- Closes the underside of a drone's motor housing. On two of the four arms it also carries a hanging spray nozzle; one part should serve all four.
- Datum: the rotor axis, x outward along the arm.
- The housing is 62 mm wide and runs from x = -64 to a rounded nose at x = 60. Its M3 threads are at (-58.5, ±25.5) and (43, ±25.5).
- A speed controller, 76 x 34 mm, is bonded to the inner face, centred at x = -16.
- The nozzle's rod meets the outer face at (50, 0) with a 20 mm collar, held by an M6 screw from inside.
- A knock of 30 N can hit the nozzle's tip, 283 mm below.
- The rotor turns at up to 4,300 rpm (72 Hz), and the rod must not sway in step with it.
- Water that enters the housing must get out.
- Quantity: 1,200 a year.

The rod decides this plate. A knock brings 30 x 0.283 = 8.5 N m into it through a 20 mm collar, and the plate's give sets how fast the rod sways. Bending stiffness grows with the cube of thickness, so I go to 4 mm, in 7075 for its high yield. With a plate of 3.42 mm I estimate the lowest sway at 82 Hz, above the rotor's 72; 4 mm is 1.6 times as stiff, which raises the sway to as much as 104 Hz if all the give is in the plate. A vibration test must confirm it.

The part is flat and laser-cut, then tumbled and anodised. Laser cutting keeps the sheet's thickness, though, and 7075 isn't stocked at 3.42 mm: the cover is 4 mm thick, a stock size, which adds about 11 g. Sheet of 3.2 mm won't do: it has only 82% of the bending stiffness of 3.42 mm, which could bring the sway down to 74 Hz, too near the rotor's 72. Its outline follows the housing. Four 3.4 mm holes take the cover screws, and a 6.6 mm hole takes the rod's screw. Arms without a nozzle get the same cover, which keeps it to one spare part.

Four drain slots, 26 x 4 mm, lie at y = ±23. That puts them 4 mm outside the controller, so it doesn't block them.

The part in OpenSCAD (millimetres):

```openscad
// Housing cover.

$fn = 96;

housing_back = -64;
housing_nose = 60;
housing_shoulder = 46;
housing_half = 31;
housing_chamfer = 4;
cover_t = 4;  // stock sheet; carries the nozzle rod, stiffly enough to keep its sway above the rotor's speed
cover_screws = [for (x = [-58.5, 43], s = [-1, 1]) [x, s * 25.5]];
vent_l = 26;
vent_banks = [-32, 16];
rod_x = 50;
m3_clear = 3.4;
m6_clear = 6.6;
drain_slots = [for (x = vent_banks, s = [-1, 1]) [x, s * 23]];
drain_w = 4;
eps = 0.01;

module housing_outline() {
    // nose arc through both shoulders and the tip
    rise = housing_nose - housing_shoulder;
    nose_r = (housing_half^2 + rise^2) / (2 * rise);
    nose_a = asin(housing_half / nose_r);
    steps = 64;

    polygon(concat(
        [for (i = [0:steps])
            let (a = nose_a * (2 * i / steps - 1))
            [housing_nose - nose_r + nose_r * cos(a), nose_r * sin(a)]],
        [
            [housing_back + housing_chamfer, housing_half],
            [housing_back, housing_half - housing_chamfer],
            [housing_back, -housing_half + housing_chamfer],
            [housing_back + housing_chamfer, -housing_half]
        ]
    ));
}

module slot(length, width) {
    hull()
        for (s = [-1, 1])
            translate([s * (length - width) / 2, 0])
                circle(d = width);
}

module hole(d) {
    translate([0, 0, -eps])
        cylinder(d = d, h = cover_t + 2 * eps);
}

module housing_cover() {
    difference() {
        linear_extrude(cover_t)
            difference() {
                housing_outline();
                for (p = drain_slots)
                    translate(p) slot(vent_l, drain_w);
            }
        for (p = cover_screws)
            translate(p) hole(m3_clear);
        translate([rod_x, 0]) hole(m6_clear);
    }
}

housing_cover();
```
